One pin design serves three places in an underwater gripper, all across an acetal fork 36 mm wide with a 20.4 mm gap. Distances are from the fork's middle. Two pins are the jaws' pivots: they must sit tight in 5.9 mm holes in the fork, while the jaws, 20 mm thick, turn on them in bushes of 6 mm bore with up to 900 N each. The third moves with the push rod. The rod's 5 mm blade pulls it in the middle with up to 1,510 N, and two blocks hold it from 3 to 10 mm on either side, one of them with up to 880 N; blade and blocks have 6 mm holes, and the pin runs in 6.6 mm slots in the fork. No pin may work its way out, and all must come apart for service. Seawater; 240 a year.

A single diameter has to be tight in the fork and free everywhere else. At 5.95 mm the pin is 0.05 mm over the fork's holes, which acetal accepts, and 0.05 mm under the 6 mm bores.

The rod's pin bends most near its middle: at most 880 N x 5.25 mm, or 4.6 N m, which is about 223 MPa on this diameter. The pivots reach about 200 MPa if the fork's support is taken at mid-cheek. Annealed 316 yields near 205, so I turn the pin from bright-drawn bar, which usually yields well above 300. A 5 mm pin would see about 377 MPa.

It is turned with a 9 mm head, 1.5 mm high, at one end. An E-clip sits at the other, in a groove with a 5 mm root, so it comes out with a small screwdriver. Head and clip are 36.3 mm apart, which leaves 0.3 mm over the fork's width, so the moving pin doesn't bind on the cheeks.

CAD program (FreeCAD, mm):

```python
"""Jaw pin. Its head stands on z = 0, and an E-clip holds its far end."""

import FreeCAD as App
import Part
from FreeCAD import Vector

LEAD_IN = 0.5
PIVOT_D = 6
CARRIER_SIZE = (44, 36, 46)
PIN_HEAD = (9, 1.5)
PIN_PLAY = 0.05
PIN_GRIP = CARRIER_SIZE[1] + 0.3
PIN_END = 1.5
CIRCLIP, CIRCLIP_GROOVE_W = (5, 11, 0.7), 0.75  # DIN 6799: groove, outside, thickness


def turned(profile):
    """Revolves a profile of (radius, z) corners about z."""
    points = [Vector(x, 0, z) for x, z in profile]
    face = Part.Face(Part.makePolygon(points + points[:1]))
    return face.revolve(Vector(0, 0, 0), Vector(0, 0, 1), 360)


r, root, (head, high) = (PIVOT_D - PIN_PLAY) / 2, CIRCLIP[0] / 2, PIN_HEAD
flank = -PIN_GRIP - CIRCLIP_GROOVE_W
result = turned([(0, high), (head / 2 - LEAD_IN, high), (head / 2, high - LEAD_IN), (head / 2, 0), (r, 0), (r, -PIN_GRIP), (root, -PIN_GRIP), (root, flank), (r, flank),
                 (r, flank - PIN_END + LEAD_IN), (r - LEAD_IN, flank - PIN_END), (0, flank - PIN_END)])

Part.show(result)
```
